A fixed post carries the magnets that centre the top of a vacuum pump's rotor. Your part holds that post in the middle of the inlet and lets the gas past to the blades, which lie between 42 and 64 mm diameter.

Heights count from the top face of the blade stack. Round that face stands a lip of 68 mm bore, 0.8 mm high; the casing's bore is 70 mm. A wave spring, 69.4 x 65.4 mm, presses down on your rim with 180 N. It needs 1.6 mm under a casing shoulder at 5.1 mm.

The post is 15.98 mm across up to -0.7 mm, with an M14 x 0.5 thread above. It must screw 0.7 mm up or down from there and stay centred. A 27 mm collar on it ends at -6.35 mm. The magnets pull it down with 30 N.

The rotor's top turns at -0.7 mm and has a 29 mm opening. High vacuum, 100 °C baking; 3,000 a year.

Gas wants an open inlet and the magnets want a stiff centre, so a rim and a hub are joined by three arms, 5 mm wide and 3.5 mm thick. They cover about a tenth of the blade ring.

With 10 N on each arm over 18 mm, the hub sinks by FL³/3EI = 0.016 mm at most, and bending stays near 18 MPa.

A thread alone has too much play to centre the post. Below the M14 x 0.5 thread, a 16 mm bore guides it with 0.02 mm of play. This bore runs down a 26 mm boss into the rotor's opening, 1.5 mm clear all round, and stops 0.7 mm above the post's collar to leave the upward travel.

The rim drops into the stack's lip with a 67.8 mm step. The lip ends 0.5 mm short of the rim's shoulder, so the spring's force goes into the stack's face.

It is turned from aluminium 6061-T6, and the three windows are milled. Their 3.5 mm corner radii suit a 6 mm cutter.

The part in CadQuery (millimetres):

```python
"""Bridge. Its z = 0 is the boss's lower end, 5.65 mm below the top face of the blade stack.

The constants count heights from the pump's foot, which puts that face at BRIDGE_Z = 128.
"""

import cadquery as cq

M14F_D = 14
EDGE = 0.3
SLIP = 0.04  # play of a locating fit


def section(*corners, foot=0):
    """Half section of a round piece from corners (diameter, height[, chamfer]): out, up the outside, down the inside."""
    spots = [cq.Vector(d / 2, z - foot) for d, z, *_ in corners]
    points = []
    for k, (spot, corner) in enumerate(zip(spots, corners)):
        neighbours = spots[k - 1], spots[(k + 1) % len(spots)]
        points += [spot + (n - spot).normalized() * corner[2] for n in neighbours] if any(corner[2:]) else [spot]
    return [(round(p.x, 4), round(p.y, 4)) for p in points]


LOWER, MIDDLE, UPPER = 5.7, 7.5, 9.3  # stage heights
STAGES = [LOWER] * 6 + [MIDDLE] * 3 + [UPPER]  # each a stator in its room, and a rotor row above it
STACK_D = 70
STACK_Z = 62
BLADE_GAP = 0.7
SPACER_D = STACK_D - 2 * SLIP
NEST_D = 67.8
NEST_H = 1.3
BRIDGE_Z = STACK_Z + sum(STAGES)
ROTOR_TOP = BRIDGE_Z - BLADE_GAP
MAGNETS, MAGNET_H, MAGNET_OFFSET = 3, 4, 0.15
RETAINER_H = 10.5
OUTER_MAGNET_Z = ROTOR_TOP - RETAINER_H - MAGNETS * MAGNET_H
INNER_MAGNET_Z = OUTER_MAGNET_Z - MAGNET_OFFSET
CLAMP_Z = INNER_MAGNET_Z + MAGNETS * MAGNET_H
CLAMP_H = 5
POST_TRAVEL = 0.7
PILOT_D = 16
PILOT_Z = CLAMP_Z + CLAMP_H
BRIDGE_FOOT = PILOT_Z + POST_TRAVEL
BRIDGE_TOP = 131.5
BRIDGE_BOSS_D = 26
WINDOW_D, WINDOW_HUB_D, WINDOW_R, ARMS, ARM_W = 64, 28, 3.5, 3, 5
BRIDGE = section(
    (PILOT_D, BRIDGE_FOOT, EDGE), (BRIDGE_BOSS_D, BRIDGE_FOOT, EDGE), (BRIDGE_BOSS_D, BRIDGE_Z), (NEST_D, BRIDGE_Z, 0.2),
    (NEST_D, BRIDGE_Z + NEST_H), (SPACER_D, BRIDGE_Z + NEST_H), (SPACER_D, BRIDGE_TOP, EDGE), (M14F_D, BRIDGE_TOP),
    (M14F_D, BRIDGE_Z), (PILOT_D, BRIDGE_Z), foot=BRIDGE_FOOT)


def turned(half_section):
    """A half section revolved about z."""
    return cq.Workplane("XZ").polyline(half_section).close().revolve(360, (0, 0, 0), (0, 1, 0))


def bridge_windows():
    return (
        cq.Sketch()
        .circle(WINDOW_D / 2)
        .circle(WINDOW_HUB_D / 2, mode="s")
        .parray(WINDOW_D / 2, 0, 360, ARMS)
        .rect(WINDOW_D, ARM_W, mode="s")
        .reset()
        .vertices()
        .fillet(WINDOW_R)
        .reset()
    )


windows = cq.Workplane("XY").placeSketch(bridge_windows()).extrude(BRIDGE_TOP - BRIDGE_FOOT)
bridge = turned(BRIDGE).cut(windows)

result = bridge
```
